- Feeds 6 bar air from an end cap to two ejector cartridges. Datum: middle of the face on the cap; y across, z up, x away from the cap.
- Cap: a 6 mm air hole at the datum, to be sealed by a 21 x 2 O-ring; holes for 3 mm dowels, 8 mm long, at y = ±19, z = -5.5.
- The cap's 4 mm vacuum holes at y = ±27, z = 6.5 should stay open, as should its suction pocket below z = -9.
- Cartridges at y = ±10: noses 12 mm in diameter and 10 mm long, each with an O-ring 3 mm from its tip, then an 18 mm body whose shoulder stands 15 to 15.5 mm from the cap. They must not be clamped.
- M5 screws at y = ±23.5 pass through to the cap, inside 8 mm spacers that press with 2.5 kN each.
- It stands in a duct 62 x 31 mm and, at the cap, in a gasket's window 59 mm wide.
- 600 a year.

The block takes 5 kN of clamping and 6 bar, and its bores seal O-rings, so it is milled from 6061-T6.

- It measures 58 x 18 x 15 mm. The 18 mm height ends at the suction pocket's edge and leaves the duct open below for the vacuum.
- An oblong chamber, 7 mm wide and 5 mm deep, spreads the air to both noses. A ledge 1.5 mm deep round it squeezes the 2 mm O-ring by a quarter, with metal on metal outside.
- The nose bores are 10.5 mm deep and break into the chamber. The 10 mm noses keep 0.5 mm of end play, and sloped mouths lead their O-rings in.
- The spacers stand in counterbores 2 mm deep, which keep them in line.
- The upper corners are cut back by 8 x 6 mm, which leaves the cap's vacuum holes almost clear.
- The dowels are a press fit here, so they stay with the block.

The part in FreeCAD (millimetres):

```python
"""Ejector housing."""

import math
import FreeCAD as App
import Part
from FreeCAD import Vector

DRILL_POINT = 118
LEAD_IN, SEAL_LEAD_ANGLE = 0.3, 30  # at the mouth of a seat; a mouth that an O-ring passes slopes at this angle
CARTRIDGE_Y = 10
NOSE_D = 12
RING_LEAD = 0.6
HOUSING_LENGTH, HOUSING_WIDTH, HOUSING_HEIGHT, HOUSING_R = 15, 58, 18, 8
HOUSING_BEVEL, HOUSING_BEVEL_R = (8, 6), 3  # its upper corners are cut back from the vacuum ports' cross holes
PRESSURE_WIDTH, PRESSURE_DEPTH = 7, 5
PRESSURE_RING_GLAND = 1.5
PRESSURE_RING_LEDGE = 2.6
NOSE_SEAT_DEPTH, NOSE_CORE, NOSE_CORE_DEPTH = 10.5, 11.8, 11
DOWEL_D = 3
DOWEL_Y = 19
DOWEL_Z = -5.5
DOWEL_PRESS = 0.02
DOWEL_DEPTH, DOWEL_CORE, DOWEL_CORE_DEPTH = 4.5, 2.8, 5.2
TIE_CLEAR = 5.5
TIE_Y = 23.5
SPACER_SEAT_D = 8.2
SPACER_SEAT_DEPTH = 2
DOWN = Vector(0, 0, -1)


def drill_point(d):
    return d / 2 / math.tan(math.radians(DRILL_POINT / 2))


def bore(d, depth):
    """A cylinder from z = 0 down."""
    return Part.makeCylinder(d / 2, depth, Vector(0, 0, 0), DOWN)


def lead_in(d, size, length):
    """A cone from z = 0 down, wider than d by size all round at its mouth."""
    return Part.makeCone(d / 2 + size, d / 2, length, Vector(0, 0, 0), DOWN)


def drill(d, depth):
    """A drilled hole from z = 0 down, with the drill's point under its full depth."""
    point = Part.makeCone(d / 2, 0, drill_point(d), Vector(0, 0, -depth), DOWN)
    return bore(d, depth).fuse(point).removeSplitter()


def dowel_hole(d):
    hole = drill(DOWEL_CORE, DOWEL_CORE_DEPTH)
    return hole.fuse([bore(d, DOWEL_DEPTH), lead_in(d, LEAD_IN, LEAD_IN)]).removeSplitter()


def seal_lead_length(size):
    return size / math.tan(math.radians(SEAL_LEAD_ANGLE))


def cartridge_seat(d, depth):
    """A reamed bore from z = 0 down, with the lead-in for an O-ring."""
    return bore(d, depth).fuse(lead_in(d, RING_LEAD, seal_lead_length(RING_LEAD))).removeSplitter()


def spacer_seat(depth):
    """A tie screw's hole from z = 0 down, with the counterbore that holds its spacer."""
    seat = bore(TIE_CLEAR, depth)
    return seat.fuse([bore(SPACER_SEAT_D, SPACER_SEAT_DEPTH), lead_in(SPACER_SEAT_D, LEAD_IN, LEAD_IN)]).removeSplitter()


def rounded(corners):
    """A face in the YZ plane from corners (y, z, radius)."""
    points = [Vector(0, c[0], c[1]) for c in corners]
    arcs = []
    for i, p in enumerate(points):
        r = corners[i][2]
        u = (points[i - 1] - p).normalize()
        v = (points[(i + 1) % len(points)] - p).normalize()
        half = u.getAngle(v) / 2
        tangent = r / math.tan(half)
        middle = p + (u + v).normalize() * (r / math.sin(half) - r)
        arcs.append((p + u * tangent, middle, p + v * tangent))
    edges = []
    for i, (start, middle, end) in enumerate(arcs):
        edges.append(Part.LineSegment(arcs[i - 1][2], start).toShape())
        edges.append(Part.Arc(start, middle, end).toShape())
    return Part.Face(Part.Wire(edges))


def symmetric(right):
    """All corners of an outline, from those on its right side."""
    return [*right, *((-c[0], *c[1:]) for c in reversed(right))]


def slot(length, width, depth):
    """A slot along y from x = 0 into the housing, with length between the centres of its ends."""
    y, r = length / 2, width / 2
    outline = Part.Wire([
        Part.LineSegment(Vector(0, -y, -r), Vector(0, y, -r)).toShape(),
        Part.Arc(Vector(0, y, -r), Vector(0, y + r, 0), Vector(0, y, r)).toShape(),
        Part.LineSegment(Vector(0, y, r), Vector(0, -y, r)).toShape(),
        Part.Arc(Vector(0, -y, r), Vector(0, -y - r, 0), Vector(0, -y, -r)).toShape(),
    ])
    return Part.Face(outline).extrude(Vector(depth, 0, 0))


def inner_face(y, z):
    """A place on the housing's front face, with -z of the place pointing along +x, into the housing."""
    return App.Placement(Vector(0, y, z), App.Rotation(Vector(0, 1, 0), -90))


def outer_face(y, z):
    """A place on the housing's back face, with -z of the place pointing along -x, into the housing."""
    return App.Placement(Vector(HOUSING_LENGTH, y, z), App.Rotation(Vector(0, 1, 0), 90))


def housing_corners():
    half, high, (across, down) = HOUSING_WIDTH / 2, HOUSING_HEIGHT / 2, HOUSING_BEVEL
    return symmetric([(half, -high, HOUSING_R), (half, high - down, HOUSING_BEVEL_R), (half - across, high, HOUSING_BEVEL_R)])


housing = rounded(housing_corners()).extrude(Vector(HOUSING_LENGTH, 0, 0))

# the pressure chamber, and the ledge for its O-ring
for width, depth in ((PRESSURE_WIDTH, PRESSURE_DEPTH), (PRESSURE_WIDTH + 2 * PRESSURE_RING_LEDGE, PRESSURE_RING_GLAND)):
    housing = housing.cut(slot(2 * CARTRIDGE_Y, width, depth))

for side in (1, -1):
    dowel = dowel_hole(DOWEL_D - DOWEL_PRESS)
    housing = housing.cut(dowel.transformed(inner_face(side * DOWEL_Y, DOWEL_Z).toMatrix()))

    nose = outer_face(side * CARTRIDGE_Y, 0).toMatrix()
    housing = housing.cut(bore(NOSE_CORE, NOSE_CORE_DEPTH).transformed(nose))
    housing = housing.cut(cartridge_seat(NOSE_D, NOSE_SEAT_DEPTH).transformed(nose))

    tie = outer_face(side * TIE_Y, 0).toMatrix()
    housing = housing.cut(spacer_seat(HOUSING_LENGTH).transformed(tie))

result = housing.removeSplitter()
Part.show(result)
```
